Three pairs of parallel rods hang down inside a robot and meet at one small moving part, which carries the tool. It is accelerated on every pick, so it should be light. 300 a year.

Datum: centre of the part, z up.
- Rod joints: three level lines at 48 mm radius, 120° apart, square to the radius, all at z = 0. Each takes an M6 screw from both ends. The joint spacers bear on end faces 46 mm apart, and each screw reaches 12.4 mm past its face.
- Tool side, below: four M3 screws on a 31 mm square, put in from above, and a 22 mm centring hole.
- Load at the tool: 5 kg and a further 100 N, both downward.
- Dry indoor air.

With 300 a year and six threads that set the robot's geometry, the platform is milled from 6061 plate, and the joint threads are cut in a jig.

The three joint lines give the shape: a star with arms 46 mm wide, as wide as the end faces are apart. Thickness follows from the M6 threads. At 12 mm there are 3 mm of metal above and below each one. The holes are drilled 18 mm deep and tapped 14.5 mm, so the screws never reach the bottom. The two holes of a line stop 10 mm apart.

The arms end in 6 mm noses, rounded about the joint lines. Radii of 33 mm join one arm to the next without a sharp corner. The centre has the 22 mm hole and four 3.4 mm clearance holes. Three slots, 28 x 6 mm, lie at 31 mm radius.

The load is 149 N over six joints, about 25 N each when centred, so strength doesn't govern.

CAD program (build123d, mm):

```python
"""Platform."""

from typing import NamedTuple
from build123d import *

AXES = 3
PITCH = {3: 0.5, 4: 0.7, 5: 0.8, 6: 1.0, 8: 1.25}
CLEAR = {3: 3.4, 4: 4.5, 5: 5.5, 6: 6.6, 8: 9.0}
DRILL_POINT = 0.3  # length over diameter, at 118 degrees
ADAPTER_W = 46
NOSE_R = 6
PLATFORM_R, PLATFORM_SWEEP, PLATFORM_HOLE, PLATFORM_SQUARE = 48, 33, 22, 31  # NEMA 17 face
PLATFORM_SLOT_R, PLATFORM_SLOT = 31, (28, 6)
SIDES = (-1, 1)
TURNS = [360 / AXES * k for k in range(AXES)]
DOWN = (0, 0, -1)
ON_BASE = (Align.CENTER, Align.CENTER, Align.MIN)


class Bore(NamedTuple):
    """A hole from its mouth inward: plain, tapped (d is the thread), counterbored, countersunk, or reamed as deep as fit."""

    at: tuple
    way: tuple
    d: float
    depth: float
    thread: float = 0
    seat: tuple = ()
    sink: float = 0
    fit: float = 0

    @property
    def drill(self):
        return round(self.d - PITCH[self.d], 2) if self.thread else self.d

    @property
    def blind(self):
        return 0 < self.thread + self.fit < self.depth


def bore(holes):
    for hole in holes:
        with Locations(Plane(hole.at, z_dir=hole.way)):
            Cylinder(hole.drill / 2, hole.depth, align=ON_BASE, mode=Mode.SUBTRACT)
            if hole.thread:
                Cylinder(hole.d / 2, hole.thread, align=ON_BASE, mode=Mode.SUBTRACT)
            if hole.seat:
                Cylinder(hole.seat[0] / 2, hole.seat[1], align=ON_BASE, mode=Mode.SUBTRACT)
            if hole.sink:
                Cone(hole.sink / 2, 0, hole.sink / 2, align=ON_BASE, mode=Mode.SUBTRACT)
            if hole.fit and hole.blind:
                with Locations((0, 0, hole.depth)):
                    Cone(hole.d / 2, 0, DRILL_POINT * hole.d, align=ON_BASE, mode=Mode.SUBTRACT)


def turned(angle, x, y):
    return tuple(Vector(x, y).rotate(Axis.Z, angle))[:2]


def star_outline(arm, tip, sweep):
    with BuildSketch() as star:
        with PolarLocations(0, AXES):
            Rectangle(tip, arm, align=(Align.MIN, Align.CENTER))
        fillet(star.vertices().sort_by_distance((0, 0, 0))[:AXES], sweep)
    return star.sketch


def joint_bores(x, z, angle=0):
    return [Bore((*turned(angle, x, side * ADAPTER_W / 2), z), (*turned(angle, 0, -side), 0), 6, 18, thread=14.5) for side in SIDES]


TOOL_SQUARE = [(x * PLATFORM_SQUARE / 2, y * PLATFORM_SQUARE / 2) for x in SIDES for y in SIDES]
PLATFORM_BORES = [*[Bore((x, y, NOSE_R), DOWN, CLEAR[3], 2 * NOSE_R) for x, y in TOOL_SQUARE],
                  *[hole for angle in TURNS for hole in joint_bores(PLATFORM_R, 0, angle)]]

with BuildPart() as platform:
    extrude(star_outline(ADAPTER_W, PLATFORM_R, PLATFORM_SWEEP), NOSE_R, both=True)
    with PolarLocations(PLATFORM_R, AXES):
        Cylinder(NOSE_R, ADAPTER_W, rotation=(90, 0, 0))
    with BuildSketch():
        Circle(PLATFORM_HOLE / 2)
        with PolarLocations(PLATFORM_SLOT_R, AXES):
            SlotOverall(*PLATFORM_SLOT, rotation=90)
    extrude(amount=NOSE_R, both=True, mode=Mode.SUBTRACT)
    bore(PLATFORM_BORES)

result = platform.part
```
